- A connection on a cryopump's vessel for a vacuum gauge, closed by a blank cover until one is fitted.
- It stands on the end cap, whose outer face is the datum. The cap is 304 stainless, 3 mm thick, with a 19.1 mm hole; the joint is made from inside the vessel. Round the hole the cap is flat to 11.5 mm from the centre, then curves away.
- The cover is 40 mm across and 5 mm thick, with four 4.5 mm holes on a 32 mm circle. Its O-ring groove runs from 19.3 to 24.7 mm diameter and needs a plain face opposite. Screws go in from the cover's side.
- The vessel's neck passes 30 mm from the port's centre.
- Inside 1e-9 mbar, outside air, up to 70 °C.
- Quantity: 400 a year.

This is a short pipe with a flange, turned from one 304 bar so that only the joint to the cap has to be welded.

A 19 mm spigot, 4 mm long, goes through the 3 mm cap and leaves 1 mm standing inside for the weld. Above it the body is 20 mm across. That gives a narrow shoulder that stops the port at the right height, and it still stands wholly on the cap's flat. The bore is 16 mm right through.

The flange is 40 mm across and 6 mm thick, with its face 21 mm above the cap. The face is plain from the bore out to the screw holes, so the cover's O-ring lands on unbroken metal.

The four M4 threads lie outside the seal, so they can go right through without leaking. They clear the body by 4 mm, which lets the tap run out. With the 5 mm cover, a 10 mm screw holds in 5 of the 6 mm and doesn't stick out below.

The part in FreeCAD (millimetres):

```python
"""Gauge port."""

from math import cos, radians, sin
import FreeCAD as App
import Part
from FreeCAD import Vector

EDGE = 0.5
PORT_D = 20
PORT_BORE = 16
PORT_H = 21
PORT_T = 6
PORT_SPIGOT, PORT_SPIGOT_L = 19, 4
SMALL_D = 40
SMALL_PCD = 32


def polar(r, angle):
    return r * cos(radians(angle)), r * sin(radians(angle))


def circle_of(pcd, count, start=0):
    return [polar(pcd / 2, start + 360 * k / count) for k in range(count)]


SMALL_AT = circle_of(SMALL_PCD, 4, 45)


def disc(d, z0, z1, at=(0, 0)):
    return Part.makeCylinder(d / 2, z1 - z0, Vector(at[0], at[1], z0))


def bore(shape, d, z0, z1, at=((0, 0),)):
    return shape.cut([disc(d, z0, z1, p) for p in at])


def rims(shape):
    return [e for e in shape.Edges if isinstance(e.Curve, Part.Circle)]


d = SMALL_D
holes = SMALL_AT
foot = -PORT_SPIGOT_L
floor = -PORT_SPIGOT_L

flange = disc(d, PORT_H - PORT_T, PORT_H)
flange = flange.makeChamfer(EDGE, rims(flange))

port = disc(PORT_SPIGOT, foot, 0)
port = port.multiFuse([disc(PORT_D, 0, PORT_H), flange]).removeSplitter()
port = bore(port, PORT_BORE, floor, PORT_H)
port = bore(port, 4, PORT_H - PORT_T, PORT_H, holes)  # M4

result = port.removeSplitter()
Part.show(result)
```
